Needed: 100,000 holders a year for the ball bearing at the free end of a robot vacuum's brush roller. The holder stays on the roller when a user lifts it out. Distances run along the axis from the outer face of the roller's felt ring.
- Bearing: 3 × 10 × 4 mm. The roller's shoulder, 5.2 mm across, ends at 4 mm and meets its inner ring; a 3 mm pin goes on to 8.2 mm.
- Housing: a slot 14.4 mm wide at the axis, entered from below.
- End wall: at 9.6 mm.
- Load: up to 10 N across the axis, at 1,200 rpm.
- Hair and dust come from the roller's side and from outside.

The holder is a round cup, so it enters the housing's slot in any rotation. It is 14 mm across and 9.5 mm long, which leaves 0.1 mm before the end wall. The outer end is closed, 1 mm thick, and keeps hair off the bearing; the felt ring covers the open mouth.

The bearing's seat runs from 4 to 8 mm, where the roller's shoulder puts the ring. It is 9.91 mm across, so the 10 mm ring is a press fit. The wider, tapered mouth leads the ring in. Behind the seat the bore narrows to 8 mm, which supports the outer ring only and leaves the pin 0.3 mm of room.

Ten newtons on 10 × 4 mm is 0.25 MPa. Acetal is tough enough for the press fit and slides easily in the slot. It is injection moulded and parted at the mouth, with a slight taper outside.

CAD program (build123d, mm):

```python
"""Bearing block. Holds the 623 bearing at the roller's idle end; z = 0 is its mouth."""

from build123d import *

BEARING_PRESS = 0.09
BLOCK_X0, BLOCK_X1, BLOCK_W = -88.5, -79, 14


def poly(*points):
    face = Face(Wire.make_polygon(points))
    return face if face.normal_at().Z > 0 else Face(Wire.make_polygon(points[::-1]))


def spun(outline, angle, at=(0, 0)):
    return Pos(*at) * Rot(0, 0, angle) * outline


def turned(*section, at=(0, 0), start=0, arc=360, mode=Mode.ADD):
    """Revolves a section of (radius, z) points about an upright axis."""
    return revolve(spun(Plane.XZ * poly(*section), start, at), Axis((*at, 0), (0, 0, 1)), arc, mode=mode)


r, length = BLOCK_W / 2, BLOCK_X1 - BLOCK_X0
with BuildPart() as block:
    turned((5.3, 0), (r + 0.04, 0), (r - 0.05, length), (0, length), (0, length - 1), (4, length - 1), (4, 8), (5 - BEARING_PRESS / 2, 8), (5 - BEARING_PRESS / 2, 4), (5.15, 3.6))

result = block.part
```
